Job: carry the drive from a small servo motor to a gear on a robot's wrist shaft, one to one. Distances are from the motor's flange, along its shaft.

The shaft is 14 mm across and 30 mm long. Its 5 mm wide key is 18 mm long, centred at 18 mm, and its top is 9 mm from the shaft's axis. The motor's pilot stands 3 mm proud of the flange. The driven gear has 36 teeth of module 1.25, lies 45 mm to the side, and has its teeth from 36 to 46 mm, beyond the shaft's end.

The motor is fitted with this part already on it, through a 50 mm bore in the housing. Torque peaks at 1.4 N m, speed is about 3000 rpm, and both directions are used. The motor allows 6 N m of bending on its shaft, taken at the flange. Grease lubrication; 200 a year.

One to one at 45 mm gives 36 teeth. Over the tips that is 47.5 mm, so the pinion passes the 50 mm bore with 1.25 mm to spare all round.

The mating teeth lie beyond the shaft's end, so the pinion reaches out on a long hub: 24 mm across, from 4 to 35 mm, with the teeth from 35 to 47. They overlap the mating gear by 1 mm at each end. The hub starts 1 mm clear of the motor's pilot.

The overhang has to be checked. Tooth load is 1.4 / 0.0225 / cos 20° = 66 N, and at 41 mm from the flange it bends the shaft with 2.7 N m, under half of what is allowed.

The key carries the torque. An M4 set screw opposite it only stops endwise movement.

It is 16MnCr5, turned, keyed, hobbed and case-hardened for wear, and its bore is ground last so that the teeth run true.

The model, in build123d:

```python
"""Bend pinion. The motor's flange lies at z = -70, and its shaft points along +z."""

import math
from typing import NamedTuple
from build123d import *

PITCH = {3: 0.5, 4: 0.7, 5: 0.8, 6: 1, 8: 1.25, 10: 1.5, 12: 1.75, 16: 2}
CLEARANCE = {3: 3.4, 4: 4.5, 5: 5.5, 6: 6.6, 8: 9, 10: 11, 12: 13.5, 16: 17.5, 20: 22}
COUNTERBORE = {3: 6, 4: 8, 5: 10, 6: 11, 8: 14}
LEAD = 0.5
JOURNAL = 0.01
UP = (0, 0, 1)


class Holes(NamedTuple):
    """Equal holes that start at points and run along way. kind: drill, tap, ream, gauge (reamed to its floor), bore (a milled seat) or land (a faced pad)."""

    kind: str
    points: list
    way: tuple
    d: float
    depth: float
    through: bool = True
    pitch: float = 0
    seat: tuple = (0, 0)  # counterbore, across and deep

    def on(self, place):
        """The same holes, where their own frame lies at place."""
        turn = Location((0, 0, 0), place.orientation)
        return self._replace(points=[spot(place, p) for p in self.points], way=spot(turn, self.way))

    def places(self, sink=0):
        """Where a screw's head bears, or so much deeper."""
        way = Vector(self.way)
        return [Plane(Vector(p) + way * (self.seat[1] + sink), z_dir=-way).location for p in self.points]

    @property
    def drilled(self):
        """A blind thread or reamed hole is drilled deeper than it is finished."""
        return self.depth + (0 if self.through else {"tap": 3 * self.pitch, "ream": 1}.get(self.kind, 0))


def spot(place, p=(0, 0, 0)):
    return tuple(round(v, 10) for v in (place * Pos(*p)).position)


def polar(r, angle, z=0):
    return r * math.cos(math.radians(angle)), r * math.sin(math.radians(angle)), z


def circle(pcd, count, z, start=0):
    return [polar(pcd / 2, start + 360 * k / count, z) for k in range(count)]


def clear(points, way, m, depth, sunk=0):
    return Holes("drill", points, way, CLEARANCE[m], depth, seat=(COUNTERBORE[m], sunk) if sunk else (0, 0))


def tapped(points, way, m, depth, through=False, pitch=0):
    return Holes("tap", points, way, m, depth, through, pitch or PITCH[m])


def cut_holes(*groups):
    """Cuts the holes from the piece that is being built."""
    for h in (g for g in groups if g.points):
        r, out = h.d / 2, 1 if h.through else 0
        rim = [(h.seat[0] / 2, 0), (h.seat[0] / 2, -h.seat[1]), (r, -h.seat[1])] if h.seat[0] else [(r, 0)]
        if h.kind == "bore":
            rim = [(r + LEAD, 0), (r, -LEAD)]
        core = r - (h.pitch / 2 if h.kind == "tap" else 0.1)
        floor = [(r, -h.depth - out)] + ([(core, -h.depth), (core, -h.drilled)] if h.drilled > h.depth else [])
        outline = [(0, 0), *rim, *floor, (0, floor[-1][1] - 0.3 * h.d * (h.kind == "drill" and not h.through))]
        tool = Solid.revolve(Face(Wire.make_polygon([(x, 0, z) for x, z in outline])), 360, Axis.Z)
        add([tool.moved(Plane(p, z_dir=-Vector(h.way)).location) for p in h.points], mode=Mode.SUBTRACT, clean=False)


def trace(points):
    """A closed outline (x, y, edge) as steps (start, end, arc radius, arc middle). edge: a chamfer, or a radius if negative."""
    ends = []
    for before, here, after in zip(points[-1:] + points[:-1], points, points[1:] + points[:1]):
        p, edge = Vector(*here[:2]), here[2] if len(here) > 2 else 0
        a, b = (Vector(*before[:2]) - p).normalized(), (Vector(*after[:2]) - p).normalized()
        half = math.radians(a.get_angle(b)) / 2
        leg = edge if edge >= 0 else -edge / math.tan(half)
        middle = p + (a + b).normalized() * edge * (1 - 1 / math.sin(half)) if edge < 0 else None
        ends.append((p + a * leg, p + b * leg, max(-edge, 0), middle))
    steps = [s for here, after in zip(ends, ends[1:] + ends[:1]) for s in (here, (here[1], after[0], 0, None))]
    return [s for s in steps if (s[1] - s[0]).length > 1e-6]


def outline(points, plane=Plane.XY):
    edges = [Edge.make_three_point_arc(a, middle, b) if r else Edge.make_line(a, b) for a, b, r, middle in trace(points)]
    return plane * Face(Wire(edges))


def half(profile):
    """The half section of a turned piece, from corners (diameter, z, edge)."""
    return outline([(d / 2, *rest) for d, *rest in profile], Plane.XZ)


def oblong(x0, x1, y0, y1, r=0):
    return [(x0, y0, -r), (x1, y0, -r), (x1, y1, -r), (x0, y1, -r)]


class Gear(NamedTuple):
    module: float
    teeth: int
    z0: float = 0
    z1: float = 0

    @property
    def tip(self):
        return self.module * (self.teeth + 2)


BACKLASH, PRESSURE_ANGLE = 0.06, 20  # backlash in modules


def half_tooth(r, module, teeth):
    """The angle from the middle of an involute tooth to its flank, at radius r."""
    involute = lambda a: math.tan(a) - a
    base = module * teeth / 2 * math.cos(math.radians(PRESSURE_ANGLE))
    return (math.pi / 2 - BACKLASH) / teeth + involute(math.radians(PRESSURE_ANGLE)) - involute(math.acos(min(base / r, 1)))


def tooth_gaps(gear):
    """The sketch that the hob takes from the blank; a tooth stands on +x."""
    m, z = gear.module, gear.teeth
    root, tip, step = m * (z / 2 - 1.25), gear.tip / 2 + 0.1, 360 / z
    foot = max(root, m * z / 2 * math.cos(math.radians(PRESSURE_ANGLE)))
    at = lambda r, k, side: Vector(*polar(r, k * step + side * math.degrees(half_tooth(r, m, z)), gear.z0))
    edges = []
    for k in range(z):
        for side in (-1, 1):
            edges.append(Edge.make_three_point_arc(*(at(r, k, side) for r in (foot, (2 * foot + tip) / 3, tip))))
            edges += [Edge.make_line(at(root, k, side), at(foot, k, side))] if foot > root else []
        edges += [Edge.make_line(at(tip, k, -1), at(tip, k, 1)), Edge.make_line(at(root, k, 1), at(root, k + 1, -1))]
    return Face(Wire.make_circle(tip + 1, Plane.XY.offset(gear.z0)), [Wire(edges)])


def keyway(width, to, z0, z1):
    """A keyway on +y of a bore."""
    with Locations((0, to / 2, (z0 + z1) / 2)):
        Box(width, to, abs(z1 - z0), mode=Mode.SUBTRACT)


class Key(NamedTuple):
    """A parallel key, DIN 6885 A, on +y of a shaft."""

    width: float
    length: float
    floor: float

    def at(self, z):
        return Plane((0, self.floor, z), x_dir=(0, 0, 1), z_dir=(0, 1, 0))

    def sketch(self, z):
        return outline(oblong(-self.length / 2, self.length / 2, -self.width / 2, self.width / 2, self.width / 2), self.at(z))

    @property
    def way(self):
        """The floor of the hub's keyway."""
        return self.floor + self.width + 0.3


class Motor(NamedTuple):
    frame: float
    flange_t: float
    pilot: tuple
    pcd: float
    screw: int
    shaft: tuple
    key: Key
    stator_l: float
    brake_l: float
    encoder_l: float
    plug: tuple  # across and high

    @property
    def holes(self):
        return clear(circle(self.pcd, 4, -self.flange_t, 45), UP, self.screw, self.flange_t)

    def threads(self, depth):
        return tapped(circle(self.pcd, 4, 0, 45), UP, self.screw, depth)

    @property
    def plugs(self):
        """The mouths of the power and the encoder plug."""
        x = self.frame / 2 + self.plug[1]
        return (x, 0, self.plug[0] - self.stator_l), (x - self.frame / 10, 0, -self.stator_l - self.brake_l - self.encoder_l / 2)


WRIST_MOTOR = Motor(60, 7, (50, 3), 70, 4, (14, 30), Key(5, 18, 4), 82, 30, 24, (14, 11))  # 400 W
WRIST_MOTOR_X = -70
ROLL_PINION = Gear(1.25, 25, -17, -5)
BEND_PINION = Gear(1.25, 36, -35, -23)
TWIST_PINION = Gear(1.25, 30, -55, -43)
PINION_HUB = (24, WRIST_MOTOR_X + 4)
PINION_BEARING = (25, 37, 7)
PINION_BEARING_Z = -28


def hubbed(gear, d, hub, end, neck=None):
    """The blank of a gear with a hub on one side that ends at end. neck: the steps between the two."""
    face, back = (gear.z0, gear.z1) if end > gear.z1 else (gear.z1, gear.z0)
    return [(d, face, LEAD), (gear.tip, face, LEAD), (gear.tip, back, LEAD), *(neck or [(hub, back, -0.8)]), (hub, end, LEAD), (d, end, LEAD)]


def set_screw(z, hub, d, m):
    """A radial thread on -y of a hub."""
    return tapped([(0, -hub / 2, z)], (0, 1, 0), m, (hub - d) / 2 + 1, True)


PINIONS = dict(roll=ROLL_PINION, bend=BEND_PINION, twist=TWIST_PINION)
PINION_JOURNAL, PINION_SHOULDER = PINION_BEARING[0] + JOURNAL, PINION_BEARING_Z + PINION_BEARING[2]
PINION_NECKS = dict(roll=[(27.5, ROLL_PINION.z0), (27.5, PINION_SHOULDER), (PINION_JOURNAL, PINION_SHOULDER), (PINION_JOURNAL, PINION_BEARING_Z - 1), (PINION_HUB[0], PINION_BEARING_Z - 3)])
PINION_BLANKS = {name: hubbed(gear, WRIST_MOTOR.shaft[0], *PINION_HUB, PINION_NECKS.get(name)) for name, gear in PINIONS.items()}
PINION_SCREW = set_screw(PINION_HUB[1] + 5.5, PINION_HUB[0], WRIST_MOTOR.shaft[0], 4)


def geared(blank, gear, key, *holes):
    with BuildPart() as p:
        revolve(half(blank), Axis.Z)
        extrude(tooth_gaps(gear), gear.z1 - gear.z0, UP, mode=Mode.SUBTRACT)
        if key:
            keyway(key.width, key.way, min(c[1] for c in blank), max(c[1] for c in blank))
        cut_holes(*holes)
    return p.part


name = "bend"

result = geared(PINION_BLANKS[name], PINIONS[name], WRIST_MOTOR.key, PINION_SCREW)
```
